We need an insulating floor between an 11 kV load switch and the fuses under it. Three live contacts rise through it.

Sideways sizes count from the switch's axis, the others from the middle between front and rear sheets, which are 807 mm apart. The floor rests on an earthed steel shelf with an opening 776 mm front to rear, from 165 left to 225 right. The shelf has pilot holes for 4.8 mm tapping screws, 340 mm before and behind the middle, at 182.5 left and 242.5 right.

The contacts are upright tongues, 6 mm thick and 40 wide, centred on the axis. They stand 238.5 and 28.5 mm behind the middle and 181.5 before it. Each has an ear that reaches 46 mm left and must pass through from below. Leave 25 mm of air round the tongues, and 120 mm from live metal to the screws.

Arcs burn just above. In service it bears only its own weight. Yearly need: 150.

Arcs close by and live metal passing through call for a sheet that neither burns nor tracks easily. GPO-3, a glass-mat polyester laminate, does that. The deck is routed and drilled from 6 mm sheet and needs no finish.

It measures 764 × 460 mm, so it laps the shelf by 35 mm on the left and right and bridges the 390 mm opening between.

Each tongue has its own window, 56 × 115 mm, with 10 mm corners. Across its thickness that gives (56 − 6) / 2 = 25 mm of air on each side. To the right the window ends at 45 mm, again 25 from the tongue. To the left it runs on to 70 mm, because the ear has to come up through it, and passes with 24 mm to spare.

Four 5.5 mm holes near the corners take the screws. Even the nearest screw head is more than 160 mm from a contact.

CAD program (FreeCAD, mm):

```python
"""Switch deck."""

import FreeCAD as App
import Part
from FreeCAD import Vector

UP = Vector(0, 0, 1)
BOTH = (-1, 1)
CLEAR = {3: 3.4, 4: 4.5, 5: 5.5, 6: 6.6, 8: 9, 10: 11, 12: 13.5, 16: 17.5}
MV_BACK = 523
MV_FRONT = 1330
MV_X = (MV_BACK + MV_FRONT) / 2
DECK_T = 6
DECK_W = 764
DECK_Y = (-200, 260)
DECK_LAP = 35
DECK_WINDOW = (56, (-70, 45))
DECK_WINDOW_R, DECK_SCREWS = 10, [(s * 340, y - k * DECK_LAP / 2) for s in BOTH for k, y in zip(BOTH, DECK_Y)]
POLES = (720, 930, 1140)
TONGUE_X = -32


def block(x, y, z):
    """Box feature between limits; a single number is a size about the middle."""
    x, y, z = (sorted(s) if isinstance(s, tuple) else (-s / 2, s / 2) for s in (x, y, z))
    return Part.makeBox(x[1] - x[0], y[1] - y[0], z[1] - z[0], Vector(x[0], y[0], z[0]))


def bosses(d, points, along, length):
    """Round features that start at the points."""
    return [Part.makeCylinder(d / 2, length, p, along) for p in points]


def at_z(z, points):
    return [Vector(x, y, z) for x, y in points]


def make_switch_deck():
    """The tongues of the contacts pass its windows with 25 of air. x runs to the front, y to the right."""
    width, y = DECK_WINDOW
    deck = block(DECK_W, DECK_Y, (0, DECK_T))
    window = block(width, y, (0, DECK_T))
    corners = [e for e in window.Edges if e.BoundBox.ZLength > DECK_T / 2]
    window = window.makeFillet(DECK_WINDOW_R, corners)
    windows = [window.translated(Vector(x + TONGUE_X - MV_X, 0, 0)) for x in POLES]
    screws = bosses(CLEAR[5], at_z(0, DECK_SCREWS), UP, DECK_T)
    return deck.cut(windows + screws)


result = make_switch_deck()
Part.show(result)
```
